Inside a 30 mm paint bell, this part catches the paint jet and shares it evenly onto the bell's face. The bell turns at 60,000 rpm.

Datum: the ledge in the bell that it seats on, forwards positive. The bell has an M19 x 0.5 thread from 1.3 to 3.1, then a plain recess of 19.4 mm up to its paint face at 4.2, where the part must end flush. Behind the ledge is a paint chamber whose wall meets the ledge at 16.3 mm diameter; it must spin itself empty at a colour change. A fixed nozzle with a 1 mm bore ends 1.3 mm behind the ledge and delivers 300 cc a minute on the axis. For a wash, solvent comes forward round the nozzle in a ring between 4.5 and 5.35 mm diameter, from 2.8 mm behind the ledge.

The part comes out for cleaning, with a tool through the 8 mm throat behind the chamber. It must not fit backwards. Paint and solvent wet it. 300 a year.

Low weight matters most on a part that spins this fast, and solvent rules out many plastics. Acetal meets both, and it turns and drills cleanly. At the rim's 60 m/s a plain disc sees about 0.42 × 1410 × 60² = 2 MPa, roughly double that between the holes, far below its strength.

Paint leaves through 48 holes of 0.5 mm on radius 7.9. Their outer edges lie at 16.3 mm diameter, exactly on the chamber's wall, so no ring of old colour is trapped. About half a millimetre of material is left between neighbours.

The jet strikes solid material in the middle. Two slanted 0.6 mm holes start under the ring of solvent, on radius 2.4, and lead a little of it to a 1.2 mm eye in the front, which rinses the centre of the face. They can't do this at full speed. The holes run inward, and at 60,000 rpm it takes ½ × 1000 × (15.1² − 3.8²) = 107 kPa to push fluid from radius 2.4 to the eye's 0.6; even the paint jet, at 6.4 m/s, brings only 20 kPa. The bell must be slowed for this rinse. At 10,000 rpm it takes 3 kPa, which the solvent brings at 2.4 m/s, or about 1 litre a minute through its ring; with less solvent the bell must turn slower still.

The thread stops 0.6 mm short of the front. That plain land fits the bell's recess, but turned round it can't enter the thread. A slot 0.8 mm wide and 4.4 long in the back takes a screwdriver through the throat.

The model, in build123d:

```python
"""Deflector."""

import math
from build123d import *

DRILL_POINT = 118
DEFLECTOR_T = 4.2
EYE_D = 1.2
EYE_SINK = 0.7
EYE_FLOOR_Z, EYE_FEED_D, EYE_FEED_R, DRIVER_SLOT = 1.6, 0.6, 2.4, (0.8, 4.4, 0.8)  # the slot's width, length and depth
PAINT_HOLES, PAINT_HOLE_R, PAINT_HOLE_D = 48, 7.9, 0.5
DEFLECTOR_THREAD = (19, 0.5)


def polar(r, *angles):
    return [(r * math.cos(math.radians(a)), r * math.sin(math.radians(a))) for a in angles]


def ring_of(count, r):
    return polar(r, *(360 * k / count for k in range(count)))


def broken(section):
    """A section's corners as (radius, z, radius of the arc that ends there: positive to the left, 0 for a line)."""
    spots, path = [Vector(p[0] / 2, p[1]) for p in section], []
    for k, (here, point) in enumerate(zip(spots, section)):
        size, radius = (*point[2:], 0, 0)[:2]
        back, on = (spots[k - 1] - here).normalized(), (spots[(k + 1) % len(spots)] - here).normalized()
        if radius:
            size = radius / math.tan(math.radians(back.get_angle(on)) / 2)
        if size:
            path += [(*tuple(here + back * size)[:2], 0), (*tuple(here + on * size)[:2], math.copysign(radius, on.cross(back).Z))]
        else:
            path.append((here.X, here.Y, 0))
    return path


def half_section(section):
    path = broken(section)
    with BuildSketch(Plane.XZ) as half:
        with BuildLine():
            for a, b in zip(path[-1:] + path, path):
                if b[2]:
                    RadiusArc(a[:2], b[:2], -b[2])
                else:
                    Line(a[:2], b[:2])
        make_face()
    return half.sketch


def hole(spots, d, z0, z1, point=False, on=Plane.XY):
    """Holes from z0 to z1, flat at the end or with the drill's point beyond it."""
    tip = z1 + math.copysign(d / 2 / math.tan(math.radians(DRILL_POINT / 2)), z1 - z0) * point
    bit = Solid.revolve(half_section([(0, z0), (d, z0), (d, z1), (0, tip)]).face(), 360, Axis.Z)
    add([bit.moved(on.location * Pos(x, y)) for x, y in spots], mode=Mode.SUBTRACT)


def slot(a, b, width, z0, z1):
    with BuildSketch(Plane.XY.offset(min(z0, z1))) as plan:
        SlotArc(Edge.make_line(a, b), width)
    extrude(plan.sketch, abs(z1 - z0), mode=Mode.SUBTRACT)


CENTRE = [(0, 0)]
DEFLECTOR = [(0, 0), (DEFLECTOR_THREAD[0], 0, 0.3), (DEFLECTOR_THREAD[0], DEFLECTOR_T, 0.2), (EYE_D, DEFLECTOR_T, EYE_SINK), (EYE_D, EYE_FLOOR_Z), (0, EYE_FLOOR_Z)]
EYE_FEEDS = [Plane((0, side * EYE_FEED_R, 0), z_dir=(0, -side, 1)) for side in (1, -1)]  # the paint jet strikes solid; with the bell slowed for a wash, these lead a little solvent to the eye, to rinse the face
EYE_FEED_L = EYE_FEED_R * math.sqrt(2) - EYE_FEED_D / 2
DRIVER_SLOT_ENDS = polar((DRIVER_SLOT[1] - DRIVER_SLOT[0]) / 2, 0, 180)

with BuildPart() as deflector:
    revolve(half_section(DEFLECTOR), Axis.Z)
    hole(ring_of(PAINT_HOLES, PAINT_HOLE_R), PAINT_HOLE_D, 0, DEFLECTOR_T)
    for plane in EYE_FEEDS:
        hole(CENTRE, EYE_FEED_D, -1, EYE_FEED_L, point=True, on=plane)
    slot(*DRIVER_SLOT_ENDS, DRIVER_SLOT[0], 0, DRIVER_SLOT[2])  # a screwdriver reaches it through the cup's throat

result = deflector.part
```
